- Bolts a wafer pod's door to its frame, and pulls the door onto its seal while moving out.
- Datum: the driving disc's axis, y toward the frame; depths from the door's face.
- Drive: a slot 5.3 wide in a 3 mm disc whose front is 9.8 deep. It holds the arm's follower at y 32 when thrown and moves it 9 back.
- Guides: fixed 8 mm pins at y 50 and 102, and side walls 32 apart near y 52. A cover lies 3 deep in front. Round the pins its bosses, about 13 wide, reach 6 deep at y 50 and 6.3 at y 102. Its skirt reaches 6.3 from y 147.5 to 149.7, and two screw bosses with 52.8 between them reach 6 at y 131.
- The door ends at y 153. The frame starts at 154 and has a window 35 wide, whose front wall is about 6.5 deep. The door may stand 2 proud at first.
- Behind the arm, the door's rim stands 9.55 deep from y 150 to 153.
- Load when thrown: the window's front wall pushes the tip rearward with 50 N.
- No grease, no metal. 80,000 a year.

The arm is a flat PEEK strip, 31 mm wide and 3 thick, which slides dry and moulds with a plain parting at its back.

Its tip stands at y 161 when thrown, about 7 mm into the frame, and at 152 when drawn in, inside the door's edge. The tip's front has a ramp 4.5 mm long and 2.1 deep, so it enters the window of a door standing 2 mm proud and pulls it in.

The frame pushes the tip rearward, and the door's rim backs it only about 1 mm away, so the 50 N acts in shear: 50/(31 x 3) = 0.5 MPa. A cross bar at y 143.5, 52 mm wide, rises to 0.3 mm behind the cover. If the strip tilts over the rim, the cover's boss round the pin at y 102 stops it first, 0.2 mm in front of the strip; the bar has then risen less than 0.1 mm and doesn't reach the cover, so it only stiffens the strip across its width.

Two slots, 8.5 mm wide, run on the guide pins and leave about 0.5 mm beyond the stroke at each end. The 5 mm follower is moulded on, with a core hole in the strip above it. Two low ribs stiffen the strip along its length.

The model, in build123d:

```python
"""Latch arm. Drawn from the cam's axis, with its tip out."""

from build123d import *

SHEET = 3
PLAY = 0.3
ARM_AT = 6.5
THROW_R = 32
STROKE = 9
FOLLOWER_D = 5
ARM_W, ARM_HEEL, BAR_Y, ARM_TIP = 31, 26, 143.5, 161  # along the arm, from the cam's axis
GUIDES, GUIDE_D = (50, 102), 8
TIP_RAMP = (4.5, 2.1)  # long and deep: it catches a door that stands proud on gasket and retainer


def deep(depth):
    """A plane behind the door's face, for the door's pieces."""
    return Plane.XY.offset(-depth)


front, back = deep(ARM_AT), deep(ARM_AT + SHEET)
with BuildPart() as arm:
    with BuildSketch(back):
        with Locations((0, ARM_HEEL)):
            RectangleRounded(ARM_W, ARM_TIP - ARM_HEEL, 3, align=(Align.CENTER, Align.MIN))
        with Locations([(0, y + STROKE / 2) for y in GUIDES]):
            SlotCenterToCenter(STROKE + 2 * PLAY, GUIDE_D + 0.5, rotation=90, mode=Mode.SUBTRACT)
    extrude(amount=SHEET)
    with BuildSketch(front), Locations((0, GUIDES[0] - 8)), GridLocations(18, 0, 2, 1):  # ribs
        Rectangle(2, BAR_Y - GUIDES[0] + 8, align=(Align.CENTER, Align.MIN))
    extrude(amount=1, taper=10)
    with BuildSketch(back), Locations((0, BAR_Y)):  # cross bar, which slides under the cover
        RectangleRounded(52, 6, 1.5)
    extrude(amount=ARM_AT - PLAY, taper=2)
    with BuildSketch(back), Locations((0, BAR_Y)):
        Rectangle(47, 2.2)
    extrude(amount=SHEET + 1, taper=2, mode=Mode.SUBTRACT)
    with BuildSketch(Plane.YZ):  # ramp that draws the door onto its gasket
        Polygon((ARM_TIP - TIP_RAMP[0], -ARM_AT), (ARM_TIP, -ARM_AT - TIP_RAMP[1]), (ARM_TIP, -ARM_AT), align=None)
    extrude(amount=ARM_W, both=True, mode=Mode.SUBTRACT)
    with BuildSketch(back), Locations((0, THROW_R)):
        Circle(FOLLOWER_D / 2)
    extrude(amount=-SHEET)
    with BuildSketch(front), Locations((0, THROW_R)):
        Circle(1)
    extrude(amount=-SHEET, mode=Mode.SUBTRACT)

result = arm.part
```
